The tank carries 16 litres of crop spray under a drone; 200 are made a year. Coordinates are x sideways and y aft of the centre, z above ground. Four 18 mm legs start at x ±300, y ±67, z 13 and lean inward by 21 degrees. Clamps on them hold the tank by M5 screws at x ±157, y ±67, z 269, along the legs. Two packs stand on a plate held by M5 screws at x ±80, y −136 and 92, z 352. Two straps, 20 mm wide, tie the packs to the plate and cross beneath it at y −77 and 33. A pump hangs from M5 screws at x ±31, y 84 and 124, z 190, and a hose clip from one at x 26, y −54.5. An 80 mm filler neck is welded on at y 176, z 372, leaning 30 degrees aft, and a 40 mm sump neck at y −10, z 190. Boom brackets reach in to x ±195. A hard landing loads each clamp screw with about 500 N.

Crop chemicals and a seamless body point to polyethylene. At 200 a year a blow mould is too dear, so I mould the tank rotationally in HDPE with a 3.5 mm wall.

That process wants generous edges, here 9 mm outside. The body is 356 mm wide and about 416 mm long, and I estimate its volume at 16.2 litres, to be checked by filling. Below it narrows to a keel, so most of the liquid runs to the sump. The keel's floor and the shelves beside it are level, though, and each millimetre that stays on the shelves is about 0.04 litres, which must be tipped and rinsed out. A faceted hump at the tail gives the filler its leaning seat.

Four pockets let the legs pass and put the clamp screws on ledges. They are up to 88 mm high, and the HDPE shrinks onto the mould's cores and would grip them between parallel side walls. Each side wall therefore has 2 degrees of draft, so that a pocket widens from 44 mm at its ledge to about 51 mm at the top. Two grooves 4 mm deep across the top give the pack straps room and stiffen it.

A screw through the wall could leak. All 13 fixings therefore sit in closed sockets, 10 mm wide and 11 mm deep, for blind brass inserts. Only the openings for the two necks, 76 and 36 mm, pierce the wall.

The model, in build123d:

```python
"""Tank. Only the two necks pierce its wall."""

from math import cos, radians, sin, tan
from build123d import *

ARM_Z = 503  # arm axes above the ground
DRILL_POINT = 118
LOWER_T = 3
CLAMP_H = 56
DECK_Z = ARM_Z - CLAMP_H / 2  # top of the lower plate
BELLY_Z = DECK_Z - LOWER_T
LEG_Y = 67
LEG_LEAN = 21
SKID_X = 300
SKID_FOAM_D = 26
SKID_Z = SKID_FOAM_D / 2
LEG_SPAN = (BELLY_Z - SKID_Z) / cos(radians(LEG_LEAN))  # from the skid's axis to the lower plate
TANK_LEVELS = ((213, 120, -156, 150, 22, 50), (258, 169, -180, 218, 50, 86), (324, 166, -174, 216, 50, 86), (343, 138, -154, 204, 34, 68))
KEEL_LEVELS = ((199, 42, -96, 140, 10, 10), (240, 64, -140, 160, 12, 12))
TANK_WALL, TANK_EDGE = 3.5, 9
TANK_TOP, TANK_BOTTOM = TANK_LEVELS[-1][0] + TANK_EDGE, KEEL_LEVELS[0][0] - TANK_EDGE
TANK_CLAMP_AT = 292
TANK_SCREW_X = -42
RECESS_BACK, RECESS_W, RECESS_EDGE = -54, 44, 6  # from the leg's axis; the width is that at the ledge
RECESS_DRAFT = 2  # of each side wall to the upright, so that the shrunk tank leaves the mould's cores
GROOVE_L, GROOVE_W, GROOVE_DEPTH = 190, 34, 4
NECK_PILOT = 2
FILLER_D = 80
FILLER_Y, FILLER_Z, FILLER_LEAN = 176, 372, 30  # it leans aft, clear of the hub and away from the packs
TURRET_R, TURRET_SIDES, TURRET_FOOT = 48, 8, (52, 320)  # carries the filler; radius and height of its foot
SUMP_Y = -10
SUMP_D = 40
NUT_D, NUT_PROUD, NUT_SUNK = 10, 2, 10  # blind M5 inserts, set hot into closed sockets of the wall rather than moulded in
SOCKET_DEPTH, BOSS_ROOT = NUT_SUNK + 1, 1
PUMP_Y, PUMP_SCREWS = 62, [(x, y) for x in (-31, 31) for y in (22, 62)]
BRANCH_Y = -67
P_CLIP_SCREW = 12.5
HANGER_X = 26
PACK_Y = -22
TRAY_SCREWS = [(x, y) for x in (-80, 80) for y in (-114, 114)]
STRAP_Y = 55
UP, DOWN = (Align.CENTER, Align.CENTER, Align.MIN), (Align.CENTER, Align.CENTER, Align.MAX)


def polar(radius, angle, z=0):
    return Vector(radius * cos(radians(angle)), radius * sin(radians(angle)), z)


def hole(at, along, d, depth, **more):
    """A drilled hole; depth is that of its full diameter."""
    return {"at": Vector(at), "along": Vector(along), "d": d, "depth": depth, **more}


def drill(holes):
    """Cuts holes in the piece that is being built."""
    cutters = []
    for h in holes:
        radius, depth = h.get("ream", h["d"]) / 2, h["depth"]
        if "tap" in h:
            wall = [(h["tap"] / 2, -1), (h["tap"] / 2, h["tap_depth"]), *([(radius, h["tap_depth"]), (radius, depth)] if depth > h["tap_depth"] else [])]
        else:
            wall = [(radius, -1), (radius, depth)]
        if "countersink" in h:
            wall[:1] = [(h["countersink"] / 2 + 1, -1), (wall[0][0], h["countersink"] / 2 - wall[0][0])]
        point = 0 if h.get("flat") or h.get("through") else radius / tan(radians(DRILL_POINT / 2))
        section = Face(Wire.make_polygon([(r, 0, z) for r, z in ((0, -1), *wall, (0, depth + point))]))
        cutters.append(Plane(h["at"], z_dir=h["along"]) * Solid.revolve(section, 360, Axis.Z))
    if cutters:
        add(cutters, mode=Mode.SUBTRACT)


def leg_frame(side, y):
    return Pos(side * SKID_X, y, SKID_Z) * Rot(0, 0, 90 - side * 90) * Rot(0, -LEG_LEAN, 0)


LEGS = [leg_frame(side, y) for side in (1, -1) for y in (-LEG_Y, LEG_Y)]


def tank_corners(z, half, nose, tail, nose_cut, tail_cut):
    right = [(half - nose_cut, nose), (half, nose + nose_cut), (half, tail - tail_cut), (half - tail_cut, tail)]
    return [(side * x, y, z) for x, y in right for side in (1, -1)]


def rounded_hull(corners, radius):
    """A faceted body with round edges about these corners."""
    with BuildPart() as body:
        ConvexPolyhedron(corners)
        offset(amount=radius)
    return body.part


def tank_hollows():
    """Centres of the round edges of the pockets that the legs pass, and of the grooves under the straps, which stiffen the top."""
    floor, half = TANK_CLAMP_AT - NUT_PROUD + RECESS_EDGE, RECESS_W / 2 - RECESS_EDGE
    high_half = half + (LEG_SPAN - floor) * tan(radians(RECESS_DRAFT)) / cos(radians(LEG_LEAN))  # the pocket leans with its leg
    pockets = [[(leg * Pos(x, side * y, z)).position for x in (RECESS_BACK + RECESS_EDGE, -RECESS_BACK) for side in (-1, 1) for y, z in ((half, floor), (high_half, LEG_SPAN))]
               for leg in LEGS]
    grooves = [[(x * GROOVE_L / 2, PACK_Y + strap + y * (GROOVE_W / 2 - RECESS_EDGE), TANK_TOP + RECESS_EDGE + z) for x in (-1, 1) for y in (-1, 1) for z in (-GROOVE_DEPTH, 0)]
               for strap in (-STRAP_Y, STRAP_Y)]
    return pockets + grooves


TANK_NUTS = [*(leg * Pos(TANK_SCREW_X, 0, TANK_CLAMP_AT - NUT_PROUD) for leg in LEGS),
             *(Pos(x, PACK_Y + y, TANK_TOP) for x, y in TRAY_SCREWS),
             *(Pos(x, PUMP_Y + y, TANK_BOTTOM) * Rot(180, 0, 0) for x, y in PUMP_SCREWS),
             Pos(HANGER_X, BRANCH_Y + P_CLIP_SCREW, TANK_BOTTOM) * Rot(180, 0, 0)]
FILLER_NECK_AT, SUMP_NECK_AT = Pos(0, FILLER_Y, FILLER_Z) * Rot(-FILLER_LEAN, 0, 0), Pos(0, SUMP_Y, TANK_BOTTOM) * Rot(180, 0, 0)
TANK_HOLES = [hole(at.position, -Plane(at).z_dir, d - 2 * NECK_PILOT, TANK_WALL + 1, through=True) for at, d in ((FILLER_NECK_AT, FILLER_D), (SUMP_NECK_AT, SUMP_D))]


def turret_corners():
    """Centres of the round edges of the hump under the filler."""
    face = [(FILLER_NECK_AT * Pos(polar(TURRET_R / cos(radians(180 / TURRET_SIDES)), 360 / TURRET_SIDES * (k + 0.5), -TANK_EDGE))).position for k in range(TURRET_SIDES)]
    middle, (foot_r, foot_z) = sum(face, Vector()) / TURRET_SIDES, TURRET_FOOT
    return [*face, *((p.X * foot_r / TURRET_R, middle.Y + (p.Y - middle.Y) * foot_r / TURRET_R, foot_z) for p in face)]


def insert_boss(inset):
    """The socket of an insert, with inset of wall round and behind it; the melt leaves a fillet at its root."""
    with BuildPart() as boss:
        Cylinder(NUT_D / 2 + inset, SOCKET_DEPTH + inset, align=DOWN)
        if inset:
            fillet(boss.edges().sort_by(Axis.Z)[0], inset)
            with Locations((0, 0, -inset - BOSS_ROOT)):
                Cone(NUT_D / 2 + inset, NUT_D / 2 + inset + 1.5 * BOSS_ROOT, 1.5 * BOSS_ROOT, align=UP)
    return boss.part


def tank_form(inset):
    """The tank as a solid, less inset all round."""
    with BuildPart() as form:
        for levels in (TANK_LEVELS, KEEL_LEVELS):
            add(rounded_hull([p for level in levels for p in tank_corners(*level)], TANK_EDGE - inset))
        for corners in tank_hollows():
            whole, hollow = form.part, rounded_hull(corners, RECESS_EDGE + inset)
            add(hollow, mode=Mode.SUBTRACT)
            fillet(new_edges(whole, hollow, combined=form.part), RECESS_EDGE - inset)
        add(rounded_hull(turret_corners(), TANK_EDGE - inset))
        add([nut * insert_boss(inset) for nut in TANK_NUTS], mode=Mode.SUBTRACT)
    return form.part


with BuildPart() as tank:
    add(tank_form(0))
    add(tank_form(TANK_WALL), mode=Mode.SUBTRACT)
    drill(TANK_HOLES)

result = tank.part
```
